We need the top half of a small quadcopter's body. It closes over the motors and holds the canopy still. Millimetres from the floor, midway between rotors, nose to −y.

- Lower half: seam z 25.2. Four 1.2 × 4 screws come up at (±10, ±6.9), heads seated at z 24.1.
- Motors: 6 mm cans at (±16.5, ±16.5), rear end z 28.4. Two 0.5 leads loop over each rim to z 29.8, drop down the can's inner side and run inward in a groove in the lower half. Cooling air must enter here and at the tail.
- Leg collars round the cans: rim radius 3.48 up to z 26.5, which must not spread; outward key 1.8 wide, 1 high.
- Canopy: rises through the top ahead of y 11, sides at x ±8.6, supported from below. Lugs on its sides reach x ±9.3 from y −4.9 to 3.2, tops z 29.4.
- Video board: underside z 29.4, rear shoulders y 11.3; must not slide back.
- Switch knob at the tail: 1.6 wide, 1.5 travel from x 0 toward +x, top z 27.7.
- Flight board: z 25.8 to 26.6, rear corners (±4.6, 22.1). Charge socket under its rear end: 7.5 wide, top z 25.8.

Landing load is 13 N downward. Yearly need: 100,000.

This is a lid, so everything inside it is cored from the seam. I mould it in ABS with 1 mm walls, in a two-plate mould. Solid arms would miss that: they would be 2 to 3 mm thick and sink. So a core runs through each arm from the body into the dome, over the leads, and leaves a roof and sides of about 1 mm. Only at the arm's root, against the body's flank, do up to 1.8 mm remain, and a slight sink may show there. The knob slot starts at the seam and the tail's air slots run into it, so neither needs a side action. The outer air slots stand at x ±2 and end at ±2.55, inside the knob slot's ±2.6; at ±2.1 they would overhang it by 0.05 mm on each side.

A dome covers each motor. Its shoulder stands 0.15 mm behind the can and stops it from being knocked out of its seat. A counterbore of 3.53 mm radius surrounds the collar's rim and keeps it from opening; a notch takes the key. Five vents sit at 60° steps. The sixth place is a low ridge that makes room for the leads.

Screw bosses are 2.8 mm across with 0.95 pilots, and flat toward the canopy so that it passes. Ribs overlap the canopy by 0.08 mm, so tightening the screws takes out the rattle. Two more ribs stand behind the video board. A scoop above the knob gives a fingertip access.

CAD program (build123d, mm):

```python
"""Upper shell."""

import functools
import math
from bisect import bisect
from itertools import accumulate
from build123d import *

PITCH = 33  # side of the square on which the motors stand
SPLIT = 25.2  # seam of the two shells
WALL = 1
GAP = 0.15  # between the closed shells and the canopy or the motors
CRUSH = 0.08  # by so much the upper shell's ribs press on the canopy
DRAFT = 0.7  # of ribs and posts, degrees
LONG_DRAFT = 0.55  # along the canopy's sides and rails, degrees
LEAN = 1.5  # draft of outer walls, degrees
HULL = [(-21, 9, 35.1, 16.9, 2.2, 2.3), (-19.8, 9.6, 35.7, 16.2, 2.25, 2.35), (-17, 10.3, 36.4, 15.2, 2.35, 2.45), (-13, 10.65, 36.8, 14.4, 2.35, 2.55), (-5, 10.76, 37.1, 14.2, 2.3, 2.55),
        (3, 10.86, 37.45, 14.2, 2.25, 2.55), (11, 10.95, 37.7, 14.2, 2.2, 2.55), (15, 10.75, 37.2, 14.4, 2.2, 2.65), (18, 10.2, 36, 15.5, 2.2, 2.6),
        (21, 8, 33.7, 17.9, 2.2, 2.5), (22.4, 6, 31.7, 19.6, 2.3, 2.6), (23.2, 3.7, 29.4, 21.2, 2.4, 2.8)]
TAIL_Y = HULL[-1][0]
FLANK = [(-17.4, 10.6, 29.4, 22.6, 6, 3), (-15, 11.1, 31.2, 21.8, 6, 3), (-11, 11.3, 31.6, 21.4, 6, 3), (11, 11.3, 31.9, 21.4, 6, 3), (15, 11.15, 31.3, 21.8, 6, 3), (17.5, 10.7, 29.6, 22.6, 6, 3)]
NOSE = [(-22.9, 6.2, 33, 19.8, 2, 2), (-21.9, 7.4, 33.8, 18.8, 2, 2.05), (-21, 8.1, 34.3, 18.1, 2.1, 2.2)]  # the canopy ahead of the shells
CHEEK_Y = -19.3  # front edge of the shells
WINDOW = [(11, 38.6), (9.4, 36.6), (7, 34.7), (3.5, 33.5), (-3, 33), (-10, 32.7), (-14.4, 32.1), (-17.2, 30.7), (-18.7, 28.6), (CHEEK_Y, 26.2)]  # rim round the canopy: y, z
RAIL_END, RAIL_Z = 3.2, 28.55  # rear end and underside of the canopy's two rails
CANOPY_EDGE = [(11.6, 32.1), (RAIL_END, 32), (RAIL_END, RAIL_Z), (-15.8, RAIL_Z - 0.2), (-16.4, SPLIT), (-16.4, 14)]  # its edge under the rim
CANOPY_SIDE = 8.6  # half width over its flat sides, which pass the screw bosses
LUG = [(-4.9, 9.3), (-4.3, 9.1)]  # on each rail, pinched between the shells: its front and its side, at the foot and at the top
ARM = [(9.4, 2.4, 16.2, 29.6), (11, 4.4, 15.3, 28.8), (11.7, 7.3, 14.8, 28.2), (12.7, 9.6, 15, 27.7), (14, 11.4, 15.7, 27.4), (15.6, 12.9, 16.6, 27.3)]  # x, y from, y to, top
ARM_BOTTOM = 24  # underside of the arms
TAIL_NOTCH = (5.3, 0.4)  # width, depth of the recess round the switch knob
SCOOP = (1.75, 33.3, 3.45)  # finger scoop above it: axis behind the tail, its height, radius
KNOB_SLOT_TOP, KNOB_SPARE = 28.1, 0.3  # top of the knob's slot, and its room past the travel
AIR_SLOT = 1.1  # width of all cooling slots
TAIL_SLOTS, TAIL_SLOT_TOP = (-2, 0, 2), 29.8  # let air in above the flight board; no wider in all than the knob's slot, which forms them
POD_R = 4.45
POD_TOP = 31.1
CROWN_R = 1.65
DOME = [(SPLIT, POD_R, 0.05), (27, 4.41, 0.15), (28.2, 4.33, 0.3), (29, 4.05, 0.45), (29.7, 3.5, 0.6), (30.3, 2.75, 0.7), (30.8, 2.05, 0.6), (POD_TOP, CROWN_R, 0.2)]
VENT_R, VENT_COUNT, VENT_STEP = 2.7, 5, 60
VENT = (1.75, 1.35, 76, 0.42)  # width, length, angle of its sides, corner radius
VENT_MOUTH = (30.3, 36, 0.45)  # bevel round it: height and slope of the dome there, flare
COLLAR_KEY = (1.8, 1, 10)  # the tab that clocks it in the dome: width, height, lean of its sides
COLLAR_LIP = (3.48, 1.3)  # rim on the collar that the dome locks in: radius, height
FIT = 0.1  # play on each side at moulded seats
CAN_PLAY = 0.05  # round the collar's rim
DUCT_W, DUCT_MOUTH = 1.5, 2.1  # way of the leads in the dome, and its flared mouth
ARM_CORE = [(9, 8.5, 14.1, 28.2), (11, 8.5, 14, 27.5), (11.7, 9.8, 13.75, 27), (12.7, 11.3, 13.85, 26.6), (13.5, 12.3, 14.3, 26.45), (14.9, 13.6, 15.2, 26.4)]  # hollow of the arms, from the body into the dome: rows as in ARM
PODS = [Location((x * PITCH / 2, y * PITCH / 2, 0), (0, 0, math.degrees(math.atan2(y, x)))) for x, y in ((-1, -1), (1, -1), (1, 1), (-1, 1))]
MOTOR_D, MOTOR_L = 6, 14
MOTOR_Z = 14.4  # its front face
MOTOR_REAR = MOTOR_Z + MOTOR_L
LENS_TILT = 6
LENS = Plane((0, -21.9, 26), x_dir=(1, 0, 0), z_dir=(0, -math.cos(math.radians(LENS_TILT)), -math.sin(math.radians(LENS_TILT))))
SCREW_L = 4
PILOT_D = 0.95
BOSS_D = 2.8
SHELL_SCREWS = [(x * 10, y * 6.9) for x in (-1, 1) for y in (-1, 1)]
SEAT_Z = 24.1
BOSS_FLAT = 8.8  # the shell's bosses are flat toward the canopy
BOARD_T = 0.8
FLIGHT_Z, VIDEO_Z = 25.8, 29.4  # undersides of the flight board and the video board
FLIGHT_TOP = FLIGHT_Z + BOARD_T
FLIGHT_TAIL = (4.6, 22.1)  # its rear corners
VIDEO_HALF = 7.6
VIDEO_FRONT = -12.5
RIB_T = 1
CLAMP_RIBS = [(-5.6, -3.2, 32.4), (0.7, 1.7, 32.4), (-13.5, -12.5, 31.8)]  # in the upper shell: y from, y to, top
USB_W = 7.5
SWITCH_TRAVEL = 1.5
KNOB_W = 1.6
BASE = (Align.CENTER, Align.CENTER, Align.MIN)
HANGING = (Align.CENTER, Align.CENTER, Align.MAX)


def slope(degrees):
    return math.tan(math.radians(degrees))


def even(rows, count):
    """Rows at even steps, on curves that pass through the given ones and never overshoot them."""
    steps = [math.hypot(b[0] - a[0], max(abs(v - u) for u, v in zip(a[1:4], b[1:4]))) for a, b in zip(rows, rows[1:])]
    rates = [[(v - u) / h for u, v in zip(a, b)] for a, b, h in zip(rows, rows[1:], steps)]
    slopes = [rates[0], *([2 * p * q / (p + q) if p * q > 0 else 0 for p, q in zip(a, b)] for a, b in zip(rates, rates[1:])), rates[-1]]
    out = []
    for i in range(count):
        s, k = i * sum(steps) / (count - 1), 0
        while k < len(steps) - 1 and s > steps[k]:
            s, k = s - steps[k], k + 1
        t, h = s / steps[k], steps[k]
        out.append(tuple((1 + 2 * t) * (1 - t) ** 2 * a + t * (1 - t) ** 2 * h * p + t * t * (3 - 2 * t) * b + t * t * (t - 1) * h * q
                         for a, b, p, q in zip(rows[k], rows[k + 1], slopes[k], slopes[k + 1])))
    return out


def inset(rows, wall):
    """The rows of a body that lies one wall inside the given one."""
    rows, out = even(rows, 360), []
    for r in rows:
        near = [(q, math.sqrt(wall ** 2 - (q[0] - r[0]) ** 2)) for q in rows if abs(q[0] - r[0]) < wall]
        out.append((r[0], min(q[1] - w for q, w in near), min(q[2] - w for q, w in near), max(q[3] + w for q, w in near), *r[4:]))
    return out


def arch(plane, half, high, full, lean=0):
    """Half a superellipse on the plane's x axis, whose sides lean in for draft."""
    lean = slope(lean) * abs(high)
    turns = [k * math.pi / 400 for k in range(401)]
    rise = [abs(math.sin(t)) ** (2 / full) if 0 < k < 400 else 0 for k, t in enumerate(turns)]
    fine = [Vector((half - lean * r) * math.copysign(abs(math.cos(t)) ** (2 / full), math.cos(t)), high * r) for t, r in zip(turns, rise)]
    run = [0, *accumulate((b - a).length for a, b in zip(fine, fine[1:]))]
    spots = [(bisect(run, s := run[-1] * k / 14) - 1, s) for k in range(1, 14)]
    points = [fine[0], *(fine[i] + (fine[i + 1] - fine[i]) * ((s - run[i]) / (run[i + 1] - run[i])) for i, s in spots), fine[-1]]
    ways = [Vector(-lean, way * high).normalized() * (run[-1] / 14) for way in (1, -1)]
    return plane * Edge.make_spline(points, ways, parameters=list(range(15)), scale=False)


def closed(edge):
    return Wire([edge, Edge.make_line(edge @ 1, edge @ 0)])


def across(y):
    return Plane((0, y, SPLIT), x_dir=(1, 0, 0), z_dir=(0, -1, 0))


def half_body(rows, count, side, lean=0):
    """What lies above (side 1) or below (-1) the seam of a body that is lofted along y."""
    return Solid.make_loft([closed(arch(across(r[0]), r[1], r[2 + (side < 0)] - SPLIT, r[4 + (side < 0)], lean)) for r in even(rows, count)])


def whole_body(rows, count):
    return Solid.make_loft([Wire([arch(across(r[0]), r[1], r[i] - SPLIT, r[i + 2]) for i in (2, 3)]) for r in even(rows, count)])


@functools.cache
def hull(side, wall=0):
    """One half of the body, or of what lies a wall's thickness inside it. The inner one's flat at the tail has draft."""
    if not wall:
        return half_body(HULL, 26, side)
    tail = TAIL_Y - wall * (WALL + TAIL_NOTCH[1]) / WALL
    solid = half_body([r for r in inset(HULL, wall)[::8] if CHEEK_Y - 1 < r[0] <= tail + 0.5], 26, side)
    return solid.split(Plane((0, tail, SPLIT), z_dir=(0, 1, side * slope(LEAN))), Keep.BOTTOM)


def arms(side, rows=ARM):
    """The four arms above or below the seam, or what is hollow in them."""
    high, full = (lambda top: top - SPLIT, 3.5) if side > 0 else (lambda top: ARM_BOTTOM - SPLIT, 5)
    arm = Solid.make_loft([closed(arch(Plane((x, (y0 + y1) / 2, SPLIT), x_dir=(0, 1, 0), z_dir=(1, 0, 0)), (y1 - y0) / 2, high(top), full, 2 * LEAN))
                           for x, y0, y1, top in even(rows, 12)])
    rear = [arm, arm.mirror(Plane.YZ)]
    return rear + [a.mirror(Plane.XZ) for a in rear]


def both_sides(solid):
    return [solid, solid.mirror(Plane.YZ)]


def prism(*sections):
    """A straight-sided body through outlines that are given by their corners."""
    return Solid.make_loft([Wire.make_polygon(corners) for corners in sections], ruled=True)


def rib(x0, x1, y, z0, z1):
    """A drafted rib across the body, RIB_T thick at z1; its inner edge is at x0 at its root, z0."""
    draft = abs(z1 - z0) * slope(DRAFT)
    tip = x0 + math.copysign(draft, x0)
    return prism(*([(x, y - t, z), (x1, y - t, z), (x1, y + t, z), (x, y + t, z)] for x, t, z in ((x0, RIB_T / 2 + draft, z0), (tip, RIB_T / 2, z1))))


@functools.cache
def dome():
    sections = []
    for z, radius, swell in even(DOME, 12):
        turns = range(0, 360, 10)
        ridge = [max(1 - ((turn - 180) / VENT_STEP) ** 2, 0) ** 2 for turn in turns]
        points = [Vector(radius + swell * share, 0, z).rotate(Axis.Z, turn) for turn, share in zip(turns, ridge)]
        sections.append(Wire([Edge.make_spline(points, periodic=True, parameters=list(range(len(points) + 1)))]))
    with BuildPart() as part:
        add(Solid.make_loft(sections))
        with Locations((0, 0, POD_TOP)):  # sunk crown
            Cone(CROWN_R - 0.25, CROWN_R - 0.1, 0.12, align=HANGING, mode=Mode.SUBTRACT)
    return part.part


def vent_outline(plane, flare=0, stretch=1):
    width, length, angle, corner = VENT
    with BuildSketch(plane) as outline:
        Trapezoid(width + 2 * flare, (length + 2 * flare) * stretch, 90 - (90 - angle) / stretch, rotation=90)
        fillet(outline.vertices(), corner + flare)
    return outline.sketch


@functools.cache
def vent():
    height, tilt, flare = VENT_MOUTH
    mouth = [vent_outline(Plane(Location((VENT_R, 0, height + rise), (0, tilt, 0))), wider, 1 / math.cos(math.radians(tilt))) for rise, wider in ((-0.45, -0.05), (0.45, flare))]
    with BuildPart() as part:
        extrude(vent_outline(Plane.XY.shift_origin((VENT_R, 0, 0)).offset(MOTOR_REAR - 0.1)), amount=3, taper=-LEAN)
        loft(mouth, ruled=True)
    return part.part


def collar_key(play):
    """Outline of the leg's key, seen along the leg."""
    width, height, lean = COLLAR_KEY
    foot, top = width / 2 + play, width / 2 + play - height * slope(lean)
    with BuildSketch(Plane.YZ) as outline:
        Polygon((-foot, SPLIT - 0.1 + play), (foot, SPLIT - 0.1 + play), (top, SPLIT + height + play), (-top, SPLIT + height + play), align=None)
    return outline.sketch


@functools.cache
def dome_room():
    """Seats of the motor's rear end and of the collar's rim, way of the leads, and the notch for the leg's key."""
    bore, shoulder = MOTOR_D / 2 + FIT, MOTOR_REAR + GAP
    lip, lip_top = COLLAR_LIP[0] + CAN_PLAY, SPLIT + COLLAR_LIP[1] + FIT
    with BuildPart() as duct:
        with BuildSketch(Plane.XZ) as side:
            Polygon((0, SPLIT), (0, MOTOR_REAR + 1.5), (-3.75, MOTOR_REAR + 1.5), (-3.9, SPLIT + 1.4), (-4.9, SPLIT), align=None)
            fillet(side.vertices().group_by(Axis.Y)[-1].sort_by(Axis.X)[0], 1.8)
        extrude(amount=DUCT_MOUTH, both=True)
        with BuildSketch(Plane.YZ):
            half = [(DUCT_MOUTH / 2, SPLIT), (DUCT_W / 2 + 0.05, SPLIT + 2.5), (DUCT_W / 2, POD_TOP)]
            Polygon(*half, *[(-y, z) for y, z in half[::-1]], align=None)
        extrude(amount=-6, mode=Mode.INTERSECT)
    with BuildPart() as part:
        with BuildSketch(Plane.XZ):
            Polygon((0, SPLIT), (lip + 0.1, SPLIT), (lip, SPLIT + 0.3), (lip - 0.04, lip_top), (bore + 0.2, lip_top), (bore + 0.03, lip_top + 0.3),
                    (bore, shoulder), (bore - 0.6, shoulder), (1.2, POD_TOP - 1), (0, POD_TOP - 1), align=None)
        revolve(axis=Axis.Z)
        add(duct.part)
        extrude(collar_key(FIT), amount=POD_R + 0.7, dir=(1, 0, 0))
    return part.part


@functools.cache
def upper_skin():
    with BuildPart() as part:
        add(hull(1))
        add(half_body(FLANK, 14, 1, LEAN))
        add(arms(1))
        with Locations(*PODS):
            add(dome())
        with BuildSketch(Plane.YZ):  # opening for the canopy
            with BuildLine():
                Spline(*WINDOW)
                Polyline(WINDOW[-1], (CHEEK_Y - 0.1, SPLIT - 1), (-30, SPLIT - 1), (-30, WINDOW[0][1]), WINDOW[0])
            make_face()
        extrude(amount=11.6, both=True, mode=Mode.SUBTRACT)
        with BuildSketch(Plane.XY.offset(SPLIT)):  # recess round the switch knob
            with Locations((0, TAIL_Y - TAIL_NOTCH[1] + 1)):
                RectangleRounded(TAIL_NOTCH[0], 2, 0.3)
        extrude(amount=8, taper=-DRAFT, mode=Mode.SUBTRACT)
        with Locations((0, TAIL_Y + SCOOP[0], SCOOP[1])):
            Cylinder(SCOOP[2], 12, rotation=(0, 90, 0), mode=Mode.SUBTRACT)
    return part.part


@functools.cache
def upper_rooms():
    """All that is hollow from below."""
    with BuildPart() as tail:
        with Locations((0, TAIL_Y - 0.5, SPLIT)):
            Box(2 * (SWITCH_TRAVEL + KNOB_SPARE) + KNOB_W, 3, KNOB_SLOT_TOP - SPLIT, align=BASE)  # for the knob
            Box(USB_W + 2 * FIT, 3, FLIGHT_Z + FIT - SPLIT, align=BASE)  # closes over the charge socket
        with Locations((0, FLIGHT_TAIL[1] + GAP, SPLIT)):  # for the flight board's end
            Box(2 * (FLIGHT_TAIL[0] + 2 * GAP), 2, FLIGHT_TOP + GAP - SPLIT, align=(Align.CENTER, Align.MAX, Align.MIN))
        with BuildSketch(Plane.XZ.offset(2 - TAIL_Y)):
            with Locations(*[(x, TAIL_SLOT_TOP - 1.5) for x in TAIL_SLOTS]):
                SlotOverall(3, AIR_SLOT, rotation=90)
        extrude(amount=-3)
    return [hull(1, WALL), tail.part, *arms(1, ARM_CORE), *(pod * dome_room() for pod in PODS)]


@functools.cache
def upper_fittings():
    """Screw bosses, ribs that clamp the canopy, and stops behind the video board."""
    with BuildPart() as clamps:
        for y0, y1, top in CLAMP_RIBS:
            add(both_sides(prism(*([(8, y0 - t, z), (11, y0 - t, z), (11, y1 + t, z), (8, y1 + t, z)] for t, z in ((0, RAIL_Z + 0.2), (0.05, top))))))
        add(Pos(0, 0, -CRUSH) * canopy_skin(), mode=Mode.SUBTRACT)
    with BuildPart() as part:
        with Locations(*[(x, y, SPLIT) for x, y in SHELL_SCREWS]):
            Cone(BOSS_D / 2 - 0.04, BOSS_D / 2 + 0.06, 8, align=BASE)
        with BuildSketch(Plane.XY.offset(SPLIT)):
            Rectangle(2 * BOSS_FLAT + 0.1, 30)
        extrude(amount=8, taper=LONG_DRAFT, mode=Mode.SUBTRACT)
        add(clamps.part)
        add(both_sides(rib(VIDEO_HALF - 0.9, 11, CANOPY_EDGE[0][0] + 0.7, 36, VIDEO_Z)))
        add(hull(1, WALL / 3), mode=Mode.INTERSECT)
    return part.part


def upper_pilots():
    """Cored on toward the outer wall, so that the bosses leave no sink in it."""
    return [Solid.make_cone(PILOT_D / 2 + 0.02, PILOT_D / 2 - 0.02, SEAT_Z + SCREW_L + 1.4 - SPLIT, Plane((x, y, SPLIT))) for x, y in SHELL_SCREWS]


def vents():
    return [pod * Rot(0, 0, (k - VENT_COUNT // 2) * VENT_STEP) * vent() for pod in PODS for k in range(VENT_COUNT)]


def opening(y):
    """How far the faces along the canopy have opened at y, by their draft."""
    return (y - VIDEO_FRONT) * slope(LONG_DRAFT)


def outside(half_width):
    """All that lies beyond a flat side of the canopy."""
    lean = slope(LEAN)
    return both_sides(prism(*([(half_width + opening(y) + (RAIL_Z - z) * lean, y, z) for z in (15, 38)] + [(12, y, 38), (12, y, 15)] for y in (-24, 16))))


def canopy_rows():
    return NOSE + [r for r in inset(HULL, WALL + GAP)[::8] if CHEEK_Y - 0.6 < r[0] < CANOPY_EDGE[0][0] + 3]


@functools.cache
def canopy_skin():
    with BuildPart() as part:
        add(whole_body(canopy_rows(), 24))
        split(bisect_by=LENS, keep=Keep.BOTTOM)
        add(outside(CANOPY_SIDE), mode=Mode.SUBTRACT)
        add(both_sides(prism(*([(8, front, z), (x, front, z), (x + 0.08, RAIL_END + 0.5, z + 0.08), (8, RAIL_END + 0.5, z + 0.08)] for (front, x), z in zip(LUG, (RAIL_Z - 0.2, VIDEO_Z))))))
    return part.part


with BuildPart() as part:
    add(upper_skin())
    add(upper_rooms(), mode=Mode.SUBTRACT)
    add(upper_fittings())
    add(upper_pilots() + vents(), mode=Mode.SUBTRACT)

result = part.part
```
